Where the power lead enters a servo motor, a small hood turns it from the housing's wire hole to run forward along the body, and holds it.
- Origin on the flat seat; x to the rear, y across, z up.
- Wire hole at x = 2.8. M2.5 threads, 6 deep, at x = 6, y = ±8, for 10 mm screws.
- The lead leaves forward, its middle at z = 5.7.
- A rubber grommet fills the foot of the hood, 1.6 thick, and has an arched collar 8 wide, solid round the wires down to the seat, where the lead leaves.
- On the four wires, a bundle 3.8 across, sits a crimped ferrule, 6.8 across and 3.5 long. A 60 N pull on the lead must end in this part.
- Room: z up to 15, x from -9 to 9.4, y ±18, but only y ±12 below z = 0.5, as the seat is a flat milled into the housing.
- Close to a 220 V winding, at 95 °C; must not feed a flame. Yearly need: 20,000.

An insulating shell with an inner rib, at this volume, is a moulding. PA6-GF30 V0 is stiff at 95 °C and flame-retardant.

The shell is 17 x 22 x 11 mm with 1.5 mm walls, 1.2 mm beside the screw heads, and 1° of draft. It parts on its foot. The doorway is open below, so the core shuts off against the cavity and no slide is needed. It is 7.6 mm wide and squeezes the 8 mm collar by 0.2 mm a side.

Behind the doorway stands a rib with a 4.9 mm slot. The wires drop into it from below and the 6.8 mm ferrule can't follow. Round the slot its lip is 0.9 mm thick; 60 N bends it with about 60 · 0.9/(20 · 0.9²/6) = 20 MPa. The rib starts 1.6 mm up, above the grommet's pad.

The rear corners are cut down to ledges 5 mm high, so the 10 mm screws enter their threads by 5 mm.

The part in FreeCAD (millimetres):

```python
"""Power hood."""

import math

import FreeCAD as App
import Part
from FreeCAD import Vector

DRAFT = 1
CLEAR = {2: 2.4, 2.5: 2.9, 3: 3.4}
HOOD_WALL = 1.5
LEDGE_H = 5
LEDGE_R = 2.8
POWER_HOOD = (-8, 9, 22, 11)  # front, rear, width, height
POWER_BEVEL = (5.5, 3.5)
POWER_BACK = 5.7
POWER_SCREWS = ((6, -8), (6, 8))
EXIT_H = 5.7
GROMMET_W = 8
DOOR_FLARE = 0.15
GROMMET_FIT = 0.2  # a side, in the wire hole and all round in the hood
PAD_T = 1.6
FORK_T = 1.2
FORK_W = 10.4
FORK_SLOT = 4.9
ANCHOR_AT = HOOD_WALL + FORK_T  # behind the hood's face


def lean(depth, angle=DRAFT):
    return depth * math.tan(math.radians(angle))


def profile(points):
    """A closed face through the points."""
    return Part.Face(Part.makePolygon(points + points[:1]))


def rounded_rectangle(x, y, length, width, radius, z):
    """A wire round (x, y) at height z."""
    a, b = length / 2 - radius, width / 2 - radius
    corners = ((a, b), (-a, b), (-a, -b), (a, -b))
    arcs = [
        Part.makeCircle(radius, Vector(x + dx, y + dy, z), Vector(0, 0, 1), 90 * i, 90 * i + 90)
        for i, (dx, dy) in enumerate(corners)
    ]
    edges = []
    for i, arc in enumerate(arcs):
        following = arcs[(i + 1) % 4]
        edges += [arc, Part.makeLine(arc.Vertexes[-1].Point, following.Vertexes[0].Point)]
    return Part.Wire(edges)


def drafted_block(x, y, length, width, radius, z, rise):
    """A rounded block that narrows with the draft from z to z + rise."""
    inset = lean(abs(rise))
    start = rounded_rectangle(x, y, length, width, radius, z)
    end = rounded_rectangle(x, y, length - 2 * inset, width - 2 * inset, radius - inset, z + rise)
    return Part.makeLoft([start, end], True, True)


def ledges(screws, radius, z, rise):
    """The corners of a hood that are cut down for its screws."""
    size = 10 + 2 * radius
    return [drafted_block(x + 5, y + math.copysign(5, y), size, size, radius, z, rise) for x, y in screws]


def arch(x, width):
    """An opening round the lead that is open below, with draft."""
    radius = width / 2
    left, right = Vector(x, -radius, EXIT_H), Vector(x, radius, EXIT_H)
    sides = Part.makePolygon([left, Vector(x, -radius - DOOR_FLARE, 0), Vector(x, radius + DOOR_FLARE, 0), right])
    top = Part.Arc(right, Vector(x, 0, EXIT_H + radius), left).toShape()
    return Part.Face(Part.Wire(sides.Edges + [top]))


def doorway(face):
    """The hood's wall is tight on the grommet here."""
    opening = arch(HOOD_WALL + GROMMET_FIT - face, GROMMET_W - 2 * GROMMET_FIT)
    return opening.extrude(Vector(-2 * HOOD_WALL, 0, 0))


def fork(face, height):
    """A slotted rib behind the doorway. The ferrule on the lead bears on it, and so the hood's screws take a pull"""
    back = ANCHOR_AT - face - lean(height, 0.6)
    front = back - FORK_T - HOOD_WALL / 2
    top = height - HOOD_WALL / 2
    sections = []
    for z, grow in ((PAD_T, 0), (top, lean(top - PAD_T, 0.6))):
        x1, x2, y = front - grow, back + grow, FORK_W / 2 + grow
        sections.append(Part.makePolygon([
            Vector(x1, -y, z), Vector(x2, -y, z), Vector(x2, y, z), Vector(x1, y, z), Vector(x1, -y, z),
        ]))
    rib = Part.makeLoft(sections, True, True)
    return rib.cut(arch(-face, FORK_SLOT).extrude(Vector(2 * ANCHOR_AT, 0, 0)))


def power_hood_body(wall=0.0):
    """The power hood's outside, or with a wall the room in it."""
    front, rear, width, height = POWER_HOOD
    body = drafted_block((front + rear) / 2, 0, rear - front - 2 * wall, width - 2 * wall, 0.8, 0, height - wall)
    side, top = width / 2 - POWER_BEVEL[0] - wall / 3, height - wall
    for way in (-1, 1):
        wedge = profile([
            Vector(-width, way * side, top),
            Vector(-width, way * (side + 2 * POWER_BEVEL[0]), top),
            Vector(-width, way * (side + 2 * POWER_BEVEL[0]), top - 2 * POWER_BEVEL[1]),
        ])
        body = body.cut(wedge.extrude(Vector(2 * width, 0, 0)))
    back, foot = POWER_BACK - wall, LEDGE_H - wall
    points = [(back, foot), (back - 0.2, top - 2), (back - 2.2, top), (2 * rear, top), (2 * rear, foot)]
    behind = profile([Vector(x, -width, z) for x, z in points])
    body = body.cut(behind.extrude(Vector(0, 2 * width, 0)))
    for ledge in ledges(POWER_SCREWS, LEDGE_R + wall * 0.8, height, -height if wall else LEDGE_H - height):
        body = body.cut(ledge)
    return body.removeSplitter()


hood = power_hood_body().cut(power_hood_body(HOOD_WALL))
hood = hood.fuse(fork(-POWER_HOOD[0], POWER_HOOD[3])).removeSplitter()
hood = hood.cut(doorway(-POWER_HOOD[0]))
for x, y in POWER_SCREWS:
    hood = hood.cut(Part.makeCylinder(CLEAR[2.5] / 2, POWER_HOOD[3] + 2, Vector(x, y, -1)))

result = hood.removeSplitter()
Part.show(result)
```
